This bolt carries a rear derailleur on the bicycle's frame and is the pivot on which the derailleur swings back for wheel removal. Heights are outboard from the hanger's face.

- Hanger: M10 x 1, 8 mm deep, tightened to 8 to 12 N m with a 5 mm hexagon key. The bolt must seat on the hanger's face and leave the pivot free.
- Derailleur body: bore 13 mm from 4.9 to 19 mm, then a recess of 18.3 mm, open at 22 mm.
- Wave washer on the recess's floor: 13.4 x 17.6 mm, 0.5 mm high as fitted.
- Loose stop plate: bore 13.1 mm, from 2.8 to 4.8 mm.
- A 1 mm crescent ring for a 13 mm shaft, directly inboard of the plate, keeps everything together off the bicycle.

Expect mud and salt. Every gram counts. We need 100,000 a year.

The bolt must be tight on the hanger and still let the body turn, so it clamps on a shoulder. The 12.9 mm shank runs in the 13 mm bore, and the 18 mm head stops at 19.5 mm, which leaves the washer its 0.5 mm.

I turn it from 7075-T6 bar, since this alloy in its hard temper is too brittle to head cold. It weighs about 7.5 g, where steel would weigh 21. Clear anodising protects it.

An undercut of 8.6 mm, 1.5 mm wide, lets the shoulder seat fully. It is the weakest section: less the hexagon, 36 mm² remain. At 12 N m the pull is about 12 / (0.2 x 0.01) = 6 kN, or 165 MPa, well under the yield of about 500.

The hexagon is broached right through, so chips don't collect in a blind end. Above it a 9.5 mm bore, 6 mm deep, removes metal and leads the key in. The groove, 11.8 mm across and 1.1 mm wide, takes the crescent ring.

CAD program (CadQuery, mm):

```python
"""Mounting bolt."""

from math import cos, pi
import cadquery as cq

EDGE = 0.3
BOLT_D, BOLT_PLAY, BOLT_HEAD_D, BOLT_HEAD_H, BOLT_BORE_D, BOLT_MOUTH = 13, 0.1, 18, 2.5, 9.5, 0.6
THREAD_D = 10
THREAD_L = 8
THREAD_CHAMFER = 0.7
RELIEF_D, RELIEF_W = 8.6, 1.5  # undercut, so that the shoulder seats
KEY_AF, KEY_TOP = 5, 16  # for a 5 mm hexagon key
GROOVE_D = 11.8
GROOVE_Z = 1.7
GROOVE_W = 1.1
BOSS_FRONT = 22

r, tip, head, under = (BOLT_D - BOLT_PLAY) / 2, THREAD_D / 2, BOLT_HEAD_D / 2, BOSS_FRONT - BOLT_HEAD_H
mouth = BOLT_BORE_D / 2 + BOLT_MOUTH

bolt = (
    cq.Workplane("XZ")
    .moveTo(0, -THREAD_L)
    .lineTo(tip - THREAD_CHAMFER, -THREAD_L)
    .lineTo(tip, THREAD_CHAMFER - THREAD_L)
    .lineTo(tip, -RELIEF_W)
    .lineTo(RELIEF_D / 2, -RELIEF_W)
    .lineTo(RELIEF_D / 2, 0)
    .lineTo(r, 0)
    .lineTo(r, GROOVE_Z)
    .lineTo(GROOVE_D / 2, GROOVE_Z)
    .lineTo(GROOVE_D / 2, GROOVE_Z + GROOVE_W)
    .lineTo(r, GROOVE_Z + GROOVE_W)
    .lineTo(r, under - 0.2)
    .tangentArcPoint((r + 0.2, under), relative=False)
    .lineTo(head, under)
    .lineTo(head, BOSS_FRONT - EDGE)
    .lineTo(head - EDGE, BOSS_FRONT)
    .lineTo(mouth, BOSS_FRONT)
    .lineTo(0, BOSS_FRONT - mouth)
    .close()
    .revolve(360, (0, 0, 0), (0, 1, 0))
)

# A drilled hole, which ends in the drill's point.
bore = (
    cq.Workplane("XZ")
    .polyline([
        (0, KEY_TOP - 0.3 * BOLT_BORE_D),
        (BOLT_BORE_D / 2, KEY_TOP),
        (BOLT_BORE_D / 2, BOSS_FRONT + 1),
        (0, BOSS_FRONT + 1),
    ])
    .close()
    .revolve(360, (0, 0, 0), (0, 1, 0))
)

key = (
    cq.Workplane("XY", origin=(0, 0, KEY_TOP))
    .polygon(6, KEY_AF / cos(pi / 6))
    .extrude(-KEY_TOP - THREAD_L)
)

result = bolt.cut(bore).cut(key)
```
